A corrugated hose, 36 mm outside, carries welding current and gas along a robot arm. Three holders grip it, each made of two pieces that close round the hose. Please design both; six pieces per robot make 2,400 a year.

Each holder stands on a flat pad with two M5 threads 46 mm apart, square to the hose. The room on the pad is 60 mm across the hose and 26 mm along it. The hose axis runs 28 mm above the pad. M5 × 65 screws go in from above.

The hose weighs about 2 kg/m, and a free loop of 0.85 m pulls at the holder as the arm moves: allow 50 N. It must not slip or be cut. Spatter and dust are normal here.

With 2,400 pieces a year, one shape should serve as both lower and upper half. The hose axis is 28 mm up, so each half is 28 mm high and the joint lies on the axis. Turned over, the same piece is the cap.

It is milled from sawn 6061 bar and anodised. The seat is 35.5 mm in diameter, 0.5 mm under the hose, so the closed pair grips it. Sharp edges on the seat could cut the hose where it bends out of the holder and where the joint closes on it. They are rounded to 1 mm, at both ends and along the joint, and so are the joint's edges that meet them at the corners. This leaves 12 mm of the seat's length at full grip.

The foot is 58 × 24 mm and 5 mm high, which fits the pad and gives a steady stand. Above it the body is cut back to 14 mm. On the upper half the foot becomes a broad flange under the screw heads. Two 5.5 mm holes, 46 mm apart, pass 2.5 mm outside the seat, and 1.5 mm outside its rounded edge at the joint. The two halves stack to 56 mm, so the 65 mm screws have 9 mm left for the thread.

The model, in build123d:

```python
"""Hose clamp."""

import math
from collections import namedtuple
from build123d import *

ORIGIN = (0, 0)
STOCK = 3
LEAD = 0.5
JIG_POINT = 118  # of the drills in a jig, whose reamers go as deep as they do
PITCH = {2.5: 0.45, 3: 0.5, 4: 0.7, 5: 0.8, 6: 1, 8: 1.25, 10: 1.5, 12: 1.75, 16: 1.5, 20: 1.5, 30: 1.5, 32: 1.5}  # from M16 up they are gland threads
CLEAR = {2.5: 2.9, 3: 3.4, 4: 4.5, 5: 5.5, 6: 6.6, 8: 9, 10: 11, 12: 13.5}
Flat = namedtuple("Flat", "name side level window stock corner", defaults=(STOCK + 2, 0))
Patch = namedtuple("Patch", "name side level corners stock corner")  # a flat with slanted edges
Seat = namedtuple("Seat", "name side level at d depth rough over fit", defaults=(0, 0, False))
Holes = namedtuple("Holes", "name side level points d depth kind through bore sink over point frame", defaults=("plain", False, None, 0, 0, 140, Location()))


def plain(name, side, level, points, screw, depth, **more):
    return Holes(name, side, level, points, CLEAR[screw], depth, "plain", True, **more)


CLAMP_SPAN, CLAMP_WIDE, CLAMP_HIGH, CLAMP_FOOT, CLAMP_THICK, HOSE = 46, 58, 28, 24, 14, 36
SEAT_ROUND = 1  # of the edges that the hose bears on, and of the joint's edges that meet them
CLAMP_WORK = [Seat("hose seat", "+X", CLAMP_FOOT / 2, (0, CLAMP_HIGH), HOSE - 0.5, CLAMP_FOOT + 0.5),
              *(Flat("relief", side, s * CLAMP_THICK / 2, (-CLAMP_WIDE / 2 - 8, 5, CLAMP_WIDE / 2 + 8, CLAMP_HIGH + 8), 6) for side, s in (("+X", 1), ("-X", -1))),
              plain("screw holes", "-Z", 0, [(0, s * CLAMP_SPAN / 2) for s in (-1, 1)], 5, CLAMP_HIGH)]
SKETCH_ON = {"X": Plane.YZ, "Y": Plane.XZ, "Z": Plane.XY}
CUT = Mode.SUBTRACT


def spot(axis, level, at=ORIGIN):
    return Vector({"X": (level, *at), "Y": (at[0], level, at[1]), "Z": (*at, level)}[axis[-1]])


def way(side):
    return spot(side, -1 if side[0] == "-" else 1)


def facing(side, level, at=ORIGIN, x=None):
    """The place on a face whose z points out of that side."""
    return Plane(spot(side, level, at), way(x or ("+Y" if side[-1] == "X" else "+X")), way(side)).location


def outline(*corners):
    """A polygon; a corner's third number is its radius."""
    with BuildSketch() as sketch:
        Polygon(*[c[:2] for c in corners], align=None)
        for x, y, *radius in corners:
            if radius and radius[0]:
                fillet(sketch.vertices().sort_by_distance((x, y, 0))[0], radius[0])
    return sketch.face()


def window(u0, v0, u1, v1, radius=0):
    return outline((u0, v0, radius), (u1, v0, radius), (u1, v1, radius), (u0, v1, radius))


def oblong(wide, high, radius=0, at=ORIGIN):
    return window(at[0] - wide / 2, at[1] - high / 2, at[0] + wide / 2, at[1] + high / 2, radius)


def laid(axis, level, face):
    return Pos(spot(axis, level)) * (SKETCH_ON[axis] * face)


def pad(axis, face, start, end, draft=0, mode=Mode.ADD):
    """Extrudes an outline along an axis; with draft it narrows toward the end."""
    direction, face = spot(axis, math.copysign(1, end - start)), laid(axis, start, face)
    return extrude(face if face.normal_at().dot(direction) > 0 else -face, abs(end - start), taper=draft, mode=mode)


def turned(axis, profile, at=ORIGIN, mode=Mode.ADD):
    """Revolves a section of (radius, level) corners about an axis."""
    place = facing("+" + axis, 0, at)
    revolve(place * (Plane.XZ * outline(*profile)), Axis(place), mode=mode)


def drill_size(holes):
    return {"plain": holes.d, "tap": round(round((holes.d - PITCH.get(holes.d, 0)) * 10 + 0.01) / 10, 2), "ream": holes.d - 0.2}[holes.kind]


def drill_depth(holes):
    """How far the drill's full diameter goes."""
    if holes.kind == "tap":
        return holes.depth + 2.5 * PITCH[holes.d]
    return holes.depth + (0.5 if holes.through else 1 if holes.kind == "ream" else 0)


def cutter(work):
    """The room that one seat or hole takes, below z = 0."""
    if isinstance(work, Seat):
        r, lead = work.d / 2, LEAD * work.fit
        corners = [(0, work.over), (r + lead, work.over), (r + lead, 0), (r, -lead), (r, -work.depth), (0, -work.depth)]
    else:
        r, core, deep = work.d / 2, drill_size(work) / 2, drill_depth(work)
        full = work.depth + 2 * PITCH[work.d] * work.through if work.kind == "tap" else deep if work.through or work.point == JIG_POINT else work.depth
        mouth = [(work.bore[0] / 2, work.over), (work.bore[0] / 2, -work.bore[1]), (r, -work.bore[1])] if work.bore else [(work.sink / 2, 0), (r, r - work.sink / 2)] if work.sink else [(r, work.over)]
        corners = [(0, work.over), *mouth, (r, -full), (core, -full), (core, -deep), (0, -deep - core / math.tan(math.radians(work.point / 2)))]
    with BuildPart() as room:
        turned("Z", list(dict.fromkeys(corners)))
    return room.part


def removed(work):
    """What one feature takes away, in place."""
    if isinstance(work, (Flat, Patch)):
        face = window(*work.window, work.corner) if isinstance(work, Flat) else outline(*((*at, work.corner) for at in work.corners))
        return [pad(work.side[1], face, work.level, work.level + work.stock * (1 if work.side[0] == "+" else -1), mode=Mode.PRIVATE)]
    tool = cutter(work)
    if isinstance(work, Seat):
        return [facing(work.side, work.level, work.at) * tool]
    return [work.frame * facing(work.side, work.level, at) * tool for at in work.points]


def machine(features):
    """Faces first, then bores, then holes."""
    for kind in (Flat, Patch, Seat, Holes):
        if rooms := [room for work in features if isinstance(work, kind) for room in removed(work)]:
            add(rooms, mode=CUT)


with BuildPart() as half:
    pad("Z", oblong(CLAMP_FOOT, CLAMP_WIDE), 0, CLAMP_HIGH)
    machine(CLAMP_WORK)
    seat, joint = half.faces().filter_by(GeomType.CYLINDER).sort_by(SortBy.AREA)[-1], half.edges().group_by(Axis.Z)[-1]
    fillet(seat.edges() + joint.filter_by(Axis.Y), SEAT_ROUND)

result = half.part
```
